A chamber door on a wafer dryer must stop at 108° instead of swinging on into the cabinet's front. The stay is fixed to the door's back and runs through a slot in the steel plate behind it. There a 6 x 24 mm dowel, held upright in the stay, meets the plate's rear face.

Millimetres from the hinge axis, door shut: x toward the handle, y rearward.

- Door's back: y 10.
- Plate: y 16.5 to 21.5. Slot: x 39.5 to 110.5, 14 high, level with the stay.
- A fixed hinge block at the same level fills x -10 to 26, y -10 to 16.5. The stay must pass it at every angle.
- Load: 50 N against the open door at its handle, 330 from the axis.
- Splashed with deionized water.
- Quantity: 120 a year.

An arc about the hinge axis always crosses the plate at the same place, so I made the stay a quadrant of 54 mm radius. It is 15 mm wide, and its inner edge passes the hinge block's corner with nearly 16 mm to spare.

At the stop the dowel's centre must lie 24.5 mm behind the axis, or 27° round the arc. Its hole therefore sits at 108 + 27 = 135°. It is reamed to 5.97 mm for a press fit. The stay is 10 mm thick and passes the 14 mm slot; the 24 mm dowel can't.

The dowel bears 48 mm from the axis: 50 x 330 / 48 = 344 N. Where the arc leaves its foot the lever is about 45 mm, which gives 344 x 45 / (10 x 15² / 6) = 41 MPa.

The foot is 12 mm high, takes two M5 screws and sinks into the slot when the door shuts. Laser-cut 316L plate gives the whole outline and resists the water.

CAD program (CadQuery, mm):

```python
"""Door stay. It swings through a slot in the face plate until its cross pin meets the plate's back."""

from math import asin, cos, degrees, radians, sin, sqrt
import cadquery as cq


def polar(radius, angle):
    return radius * cos(radians(angle)), radius * sin(radians(angle))


CLEAR = {3: 3.4, 4: 4.5, 5: 5.5, 6: 6.6, 8: 9}
CORNER_R = 4
DOOR_T = 20
HINGE_W = -DOOR_T / 2
FACE_W = -26.5
FACE_T = 5
DOOR_SWING = 108
STAY_R = 54
STAY_B = 15
STAY_T = 10
STAY_FOOT = (106, 12)
STAY_PIN = (6, 24)
STAY_PIN_FIT = 0.03
STAY_ANGLE = DOOR_SWING + degrees(asin((HINGE_W - FACE_W + FACE_T + STAY_PIN[0] / 2) / STAY_R))
STAY_SCREWS = [(x, 0) for x in (79, 99)]

(reach, high), back = STAY_FOOT, DOOR_T / 2
top = back + high
inner, outer = STAY_R - STAY_B / 2, STAY_R + STAY_B / 2
pin = polar(STAY_R, STAY_ANGLE)
round_end = polar(STAY_B / 2, STAY_ANGLE + 90)
tip = (pin[0] + round_end[0], pin[1] + round_end[1])

part = (
    cq.Workplane("XY")
    .workplane(offset=-STAY_T / 2)
    .moveTo(sqrt(inner**2 - back**2), back)
    .lineTo(reach, back)
    .lineTo(reach, top)
    .lineTo(sqrt(outer**2 - top**2), top)
    .threePointArc((0, outer), polar(outer, STAY_ANGLE))
    .threePointArc(tip, polar(inner, STAY_ANGLE))
    .threePointArc((0, inner), (sqrt(inner**2 - back**2), back))
    .close()
    .extrude(STAY_T)
)
part = (
    part.edges("|Z")
    .edges(cq.selectors.BoxSelector((STAY_R, top - 1, -STAY_T), (reach + 1, top + 1, STAY_T)))
    .fillet(CORNER_R / 2)
)

pin_hole = (
    cq.Workplane("XY")
    .workplane(offset=-STAY_T / 2)
    .moveTo(*pin)
    .circle((STAY_PIN[0] - STAY_PIN_FIT) / 2)
    .extrude(STAY_T)
)
screw_holes = (
    cq.Workplane("XZ", origin=(0, back, 0))
    .pushPoints(STAY_SCREWS)
    .circle(CLEAR[5] / 2)
    .extrude(-high)
)

result = part.cut(pin_hole).cut(screw_holes)
```
